We need the front panel of a fan-cooled power supply. Take x right from centre, y back from the panel's outer plane and z up from the case's underside.

It stands between case walls 74 apart, and the case's floor starts behind it at y 1, but right of x -4.5 it is cut away back to y 31 to make room for the fan. M3 screws come in through each wall at y 9, z 9.5 and 30.5. Behind it hangs a 40 mm square fan at x 16, z 20.1, with Ø4 countersunk thread-forming screws, their thin heads Ø5.4, on a 32 mm square; it blows 5.2 l/s out through the panel. Only the fan's end flanges, 4 thick, are square: between them is a Ø39.6 barrel with Ø7 posts at the screws. Its bore is Ø37.6 and its hub Ø22. A snap-in mains inlet needs a 27.5 × 20 opening at x -18.4, z 15.4. A lamp holder needs Ø4.6 at x -17.6, z 31.6.

A latch tongue passes through at x -33.2 to -26.4, z 37.8 to 38.6. It slides 5.6 to the right and must stop there. A 0.8 lid lies on top at z 39.2, at the panel only from the left wall to x -4.5, and is screwed down with M3 at x -9.9, y 4.4.

Our dies can't pierce holes across a slope. Volume is 100,000 a year.

At this volume the panel is a progressive-die pressing in 0.8 galvanised steel DX51D.

Flanges 14.5 long fold back along both walls. Sheet this thin holds too little thread, so each M3 hole has a collar drawn 1.0 deep, which gives 1.8 of thread. A tab folded back at the top carries the lid's screw in the same way.

The fan blows through 21 openings with 1.2 webs. They total about 880 mm², 55% of the fan's square. Five of them lie wholly in front of the hub, and about 530 mm² faces the ring between hub and bore, where the air comes out. The grille is flat because holes can't be pierced across a raised slope. The fan's screw holes are countersunk.

The latch slot is open at the top and ends at x = -20.8, so the tongue's right edge meets it after 5.6 of travel. The panel's top edge drops to z = 39.2 where the lid lies over it. Beside the lamp hole is a second Ø4.6 hole, left open.

The model, in FreeCAD:

```python
"""Face."""

import FreeCAD as App
import Part
from FreeCAD import Vector

WIDTH = 76
HEIGHT = 40
BASE_T = 1.0
SHEET_T = 0.8
SHEET_R = 0.65
INSIDE, ROOF = WIDTH / 2 - BASE_T, HEIGHT - SHEET_T
TOP_SCREWS = [(-32.8, 51.5), (-9.9, 4.4)]
FACE_SCREWS, FACE_FLANGE = [(9, 9.5), (9, 30.5)], 14.5
M3 = 3
COLLAR_H = 1.0
SINK_D = 5.4
SINK_HOLE = 4.3
FILM_T = 0.125
FAN_X = 16
FAN_Z = HEIGHT / 2 + FILM_T
FAN_HOLES = 32
GRID_PITCH = 7.4
GRID_BAR = 1.2
GRID_REACH = 18.1
INLET_X = -18.4
INLET_Z = 15.4
INLET_CUT = (27.5, 20)
LAMP_X = -17.6
SPARE_X = -10.5
LAMP_Z = 31.6
LAMP_HOLE = 4.6
GATE_LEFT, GATE_RIGHT, GATE_Z = -34.7, -20.8, 37

ORIGIN = Vector(0, 0, 0)
X, Y, Z = Vector(1, 0, 0), Vector(0, 1, 0), Vector(0, 0, 1)


def rounded(depth, *corners):
    """A polygon, extruded along Y; a corner's third number is its radius."""
    points = [Vector(corner[0], 0, corner[1]) for corner in (*corners, corners[0])]
    shape = Part.Face(Part.makePolygon(points)).extrude(Y * depth)
    for x, z, radius in (corner for corner in corners if len(corner) == 3):
        edges = [edge for edge in shape.Edges
                 if all(abs(v.X - x) < 1e-5 and abs(v.Z - z) < 1e-5 for v in edge.Vertexes)]
        shape = shape.makeFillet(radius, edges)
    return shape


def window(x, z, width, height):
    """A rectangular opening with rounded corners, about its centre."""
    u, v = width / 2, height / 2
    return rounded(SHEET_T, (x - u, z - v, 0.5), (x + u, z - v, 0.5), (x + u, z + v, 0.5), (x - u, z + v, 0.5))


def bent(outer, inner, bends):
    """Bent sheet between two blocks, rounded along the selected edges."""
    def block(box, radius):
        centre = box.BoundBox.Center
        return box.makeFillet(radius, [edge for edge in box.Edges if bends(edge.CenterOfMass - centre)])

    return block(outer, SHEET_R + SHEET_T).cut(block(inner, SHEET_R))


def tapped_collars(body, places, inward):
    """Collars with M3 holes, from the sheet's outer skin inward."""
    depth = SHEET_T + COLLAR_H
    collars = [Part.makeCylinder((M3 + SHEET_T) / 2, depth, place, inward) for place in places]
    holes = [Part.makeCylinder(M3 / 2, depth, place, inward) for place in places]
    return body.fuse(collars).cut(holes)


FAN_SCREWS = [(FAN_X + u * FAN_HOLES / 2, FAN_Z + v * FAN_HOLES / 2) for u in (-1, 1) for v in (-1, 1)]


def grille():
    """The 21 openings, about the fan's axis."""
    cell, near, far = GRID_PITCH - GRID_BAR, (GRID_PITCH + GRID_BAR) / 2, (3 * GRID_PITCH + GRID_BAR) / 2
    openings = [window(u * GRID_PITCH, v * GRID_PITCH, cell, cell) for u in (-1, 0, 1) for v in (-1, 0, 1)]
    arm = window((far + GRID_REACH) / 2, 0, GRID_REACH - far, cell)
    corner = rounded(SHEET_T, (near, far, 0.5), (far - 1, far, 0.5), (12.9, 14.2, 0.5),
                     (far - 1.2, GRID_REACH, 0.5), (near, GRID_REACH, 0.5))
    for angle in (0, 90, 180, 270):
        for shape in (arm, corner, corner.mirror(ORIGIN, X)):
            openings.append(shape.rotated(ORIGIN, Y, angle))
    return openings


flat = INSIDE - SHEET_T - SHEET_R
(tab_x, tab_y), foot, shoulder, relief = TOP_SCREWS[1], 3.6, 38.7, 37.1
left, right = tab_x - 5.5, tab_x + 4.5

face = bent(
    Part.makeBox(2 * INSIDE, FACE_FLANGE, HEIGHT, Vector(-INSIDE, 0, 0)),
    Part.makeBox(2 * (INSIDE - SHEET_T), FACE_FLANGE, HEIGHT, Vector(SHEET_T - INSIDE, SHEET_T, 0)),
    lambda middle: middle.y < -1 and abs(middle.z) < 1,
)
front = rounded(2 * FACE_FLANGE,
                (-flat, 0, 0.5), (flat, 0, 0.5), (flat, foot), (INSIDE, foot), (INSIDE, shoulder), (flat, shoulder), (flat, HEIGHT, 0.5),
                (right + 1.2, HEIGHT, 0.5), (right + 1.2, relief, 0.5), (left - 1.2, relief, 0.5), (left - 1.2, ROOF, 0.5),
                (GATE_RIGHT, ROOF, 0.5), (GATE_RIGHT, GATE_Z, 0.3), (GATE_LEFT, GATE_Z, 0.4), (GATE_LEFT, shoulder, 0.4),
                (-INSIDE, shoulder), (-INSIDE, foot), (-flat, foot))
face = face.common(front.translated(Vector(0, -FACE_FLANGE, 0)))

tab = Part.makeBox(right - left, tab_y + 4, ROOF - 36, Vector(left, 0, 36))
face = face.fuse(bent(tab, tab.translated(Vector(0, SHEET_T, -SHEET_T)), lambda middle: middle.y < -1 and middle.z > 1))

inlet = window(INLET_X, INLET_Z, *INLET_CUT)
lamps = [Part.makeCylinder(LAMP_HOLE / 2, SHEET_T, Vector(x, 0, LAMP_Z), Y) for x in (LAMP_X, SPARE_X)]
face = face.cut([opening.translated(Vector(FAN_X, 0, FAN_Z)) for opening in grille()] + [inlet] + lamps)

for x, z in FAN_SCREWS:
    hole = Part.makeCylinder(SINK_HOLE / 2, BASE_T, Vector(x, 0, z), Y)
    sink = Part.makeCone(SINK_D / 2, 0, SINK_D / 2, Vector(x, 0, z), Y)
    face = face.cut(hole).cut(sink)

for side in (-1, 1):
    face = tapped_collars(face, [Vector(side * INSIDE, y, z) for y, z in FACE_SCREWS], X * -side)
face = tapped_collars(face, [Vector(tab_x, tab_y, ROOF)], Z * -1)

result = face.removeSplitter()
Part.show(result)
```
